A robot arm's base housing, Ø205 with eight M12 threads on Ø180 and two 10 mm pins standing 10 mm out on that circle at 90° and 270°, the first a diamond pin that bears only square to the line between them, has to be joined to a flat-topped stand with eight M12 threads on Ø234 and solid metal there for two 10 mm pins at 0° and 180°; both sets of threads start at 22.5°, and all angles are about the base axis. Through the middle a Ø142 circuit board must come out downwards, after which a Ø149.9 cover with an O-ring in its rim closes the opening, and an M6 earth screw is needed within reach from above. The joint carries up to 1500 Nm of tilt indoors, under damp wiping, may be 20 mm high and Ø300 wide, and is needed 150 times a year.

The two bolt circles lie 27 mm apart in radius, so the piece is a flat ring that works in bending. At 1500 Nm the worst inner screw pulls 4 × 1500 / (8 × 0.18) = 4.2 kN. Over 27 mm, on the 44 mm left between countersinks, a 14 mm plate sees about 79 MPa. S235 bears that, is cheap and is stiffer than aluminium; zinc keeps off rust.

It is turned from a ring blank to Ø260 by Ø150 and drilled in a jig. The inner screws enter from below, so their holes are countersunk to lie flush on the stand. The countersinks come within 0.8 mm of the bore's chamfer, the plate's thinnest spot. That 0.8 mm chamfer leads the cover's O-ring in. The holes for the housing's pins have 0.03 mm of play, and the diamond pin allows for an error in their spacing; those for the stand's pins are reamed to 10 mm. The stand's own holes are drilled and reamed through these with the bare plate screwed down, as the housing's supply socket would hang 32 mm above the one at 0°. The plate then comes off, the stand's holes are reamed 0.03 mm wider, and the pins are pressed into the plate from above until they stand 10 mm out below. With the housing screwed on, the plate is set down and they slip into the stand. The M6 earth thread sits at 45°, between two stand screws.

The model, in build123d:

```python
"""Mounting plate."""

import math
from collections import namedtuple
from dataclasses import dataclass
from build123d import *

EDGE = 0.5
LEAD = 0.8
DOWEL_PLAY = 0.03
Metric = namedtuple("Metric", "pitch clear head key")
METRIC = {
    2: Metric(0.4, 2.4, 3.8, 1.5), 2.5: Metric(0.45, 2.9, 4.5, 2), 3: Metric(0.5, 3.4, 5.5, 2.5),
    4: Metric(0.7, 4.5, 7, 3), 5: Metric(0.8, 5.5, 8.5, 4), 6: Metric(1, 6.6, 10, 5),
    8: Metric(1.25, 9, 13, 6), 10: Metric(1.5, 11, 16, 8), 12: Metric(1.75, 13.5, 18, 10),
    14: Metric(2, 15.5, 21, 12),
}
SUNK_HEAD = 2.24  # ISO 10642 head, in diameters
Ring = namedtuple("Ring", "bore d w")
Bolts = namedtuple("Bolts", "m length circle count", defaults=(0, 1))
Pin = namedtuple("Pin", "d length")
PLATE = Ring(150, 260, 14)  # the drive board comes out through its bore
BASE_BOLTS, STAND_BOLTS = Bolts(12, 35, 180, 8), Bolts(12, 0, 234, 8)
BASE_DOWEL = Pin(10, 20)
EARTH_SCREW = Bolts(6, 12, STAND_BOLTS.circle)
DOWN = (Align.CENTER, Align.CENTER, Align.MAX)


def section(*corners):
    """Half of a turned piece, from corners (diameter, z), (diameter, z, chamfer) or (diameter, z, 0, radius)."""
    with BuildSketch(Plane.XZ) as sketch:
        Polygon(*[(d / 2, z) for d, z, *_ in corners], align=None)
        for d, z, *edge in corners:
            if edge:
                corner = sketch.vertices().sort_by_distance((d / 2, z))[0]
                chamfer(corner, edge[0]) if edge[0] else fillet(corner, edge[1])
    return sketch.sketch


def polar(radius, angle):
    return radius * math.cos(math.radians(angle)), radius * math.sin(math.radians(angle))


def on_circle(d, angles):
    return [polar(d / 2, angle) for angle in angles]


def evenly(bolts, first=0.5):
    """The places of a bolt circle; the first stands that part of a step from x."""
    return on_circle(bolts.circle, [(k + first) * 360 / bolts.count for k in range(bolts.count)])


def above(z):
    return Plane.XY.offset(z)


def below(z):
    """A face that looks down; x stays, y is mirrored."""
    return Plane((0, 0, z), (1, 0, 0), (0, 0, -1))


@dataclass
class Holes:
    """Like holes that go in from a face: drilled, reamed or tapped, with a counterbore (diameter, depth) or a countersink."""
    name: str
    face: Plane
    spots: list
    d: float
    depth: float
    kind: str = "drilled"
    through: bool = False
    counterbore: tuple = ()
    countersink: float = 0

    @property
    def places(self):
        return [self.face.location * Pos(x, y) for x, y in self.spots]

    @property
    def core(self):
        """The drill's diameter and depth."""
        if self.kind != "tapped":
            return self.d, self.depth
        pitch = METRIC[self.d].pitch
        return round(self.d - pitch, 2), self.depth + (0 if self.through else 2 * pitch)

    def raised(self, height):
        return [place * Pos(0, 0, height) for place in self.places]


def tapped(name, face, spots, m, grip, room=math.inf, **more):
    """Tapped for a screw that goes grip deep; through, if the metal (room) ends before the drill would."""
    depth = round(grip + 1.5 * METRIC[m].pitch + 0.25, 1)
    through = depth + 2 * METRIC[m].pitch + 0.3 * m + 1 > room
    return Holes(name, face, spots, m, room if through else depth, "tapped", through, **more)


def drill(*patterns):
    """Cuts hole patterns from the piece that is being built."""
    for holes in patterns:
        with Locations(holes.places):
            for d, depth in sorted({(holes.d, holes.depth), holes.core, holes.counterbore} - {()}):
                Cylinder(d / 2, depth, align=DOWN, mode=Mode.SUBTRACT)
            if holes.countersink:
                Cone(holes.d / 2, holes.countersink / 2, (holes.countersink - holes.d) / 2, align=DOWN, mode=Mode.SUBTRACT)


def turned(outline, *patterns):
    """A piece that is revolved about z and then drilled."""
    with BuildPart() as part:
        revolve(outline, Axis.Z)
        drill(*patterns)
    return part.part


def base_dowel_spots():
    return on_circle(BASE_BOLTS.circle, (90, 270))


def mounting_plate_section():
    return section((PLATE.bore, 0, LEAD), (PLATE.d, 0, EDGE), (PLATE.d, PLATE.w, 1), (PLATE.bore, PLATE.w, EDGE))


def mounting_plate_holes():
    top, clear, slip = above(PLATE.w), METRIC[STAND_BOLTS.m].clear, BASE_DOWEL.d + DOWEL_PLAY
    return [Holes("base screws", below(0), evenly(BASE_BOLTS), METRIC[BASE_BOLTS.m].clear, PLATE.w, through=True, countersink=SUNK_HEAD * BASE_BOLTS.m),
            Holes("base dowels", top, base_dowel_spots(), slip, PLATE.w, "reamed", True, countersink=BASE_DOWEL.d + 2 * EDGE),
            Holes("stand screws", top, evenly(STAND_BOLTS), clear, PLATE.w, through=True, countersink=clear + 2 * EDGE),
            Holes("stand dowels", top, on_circle(STAND_BOLTS.circle, (0, 180)), BASE_DOWEL.d, PLATE.w, "reamed", True, countersink=BASE_DOWEL.d + 2 * EDGE),
            tapped("earth screw", top, on_circle(EARTH_SCREW.circle, [45]), EARTH_SCREW.m, EARTH_SCREW.length, PLATE.w)]


result = turned(mounting_plate_section(), *mounting_plate_holes())
```
